- Job: stiffen the corner between a robot pedestal's leg and its foot plate, so that the plate doesn't bend when the robot tries to tip.
- Leg: upright steel tube, 120 mm square. The gusset stands on the middle of one outer face; take the foot of that face as datum.
- Foot plate: steel, 19 mm thick, reaching 163 mm out from the face.
- Anchors: two M20 with 37 mm washers, 126 mm out from the face, 54 mm to one side of the gusset's plane and 186 mm to the other. A spanner must reach both nuts.
- Load: these two anchors together pull with up to 13 kN as the leg lifts.
- Indoors, hosed down, painted with the pedestal.
- 6,400 a year.

The two anchors bend the foot plate about the leg's face with 13 kN × 126 mm = 1.64 kN m. I want a rib that could carry this by itself at the leg, where the bending is greatest.

A flat plate of S235, laser cut, is enough: it welds readily to both neighbours and needs no other work. In 9.53 mm plate, 135 mm tall at the leg, the section modulus is 9.53 × 135² / 6 = 28,900 mm³, and the stress is 57 MPa. Along the foot it runs 95 mm and stops 31 mm short of the anchors' line, so a spanner can swing there; toward that end the foot plate carries the bending.

The slope ends in 15 mm noses rather than points, because a feather edge would burn away under the weld. The inner corner is square, so the leg's own weld has to stop at each side of the gusset.

CAD program (CadQuery, mm):

```python
"""Gusset, drawn lying flat: from the foot of the leg's face X runs out along the foot plate and Y up the leg; Z is the thickness."""

import cadquery as cq

GUSSET = ((0, 0), (95, 0), (95, 15), (15, 135), (0, 135))
GUSSET_THICK = 9.53

result = cq.Workplane("XY").polyline(GUSSET).close().extrude(GUSSET_THICK)
```
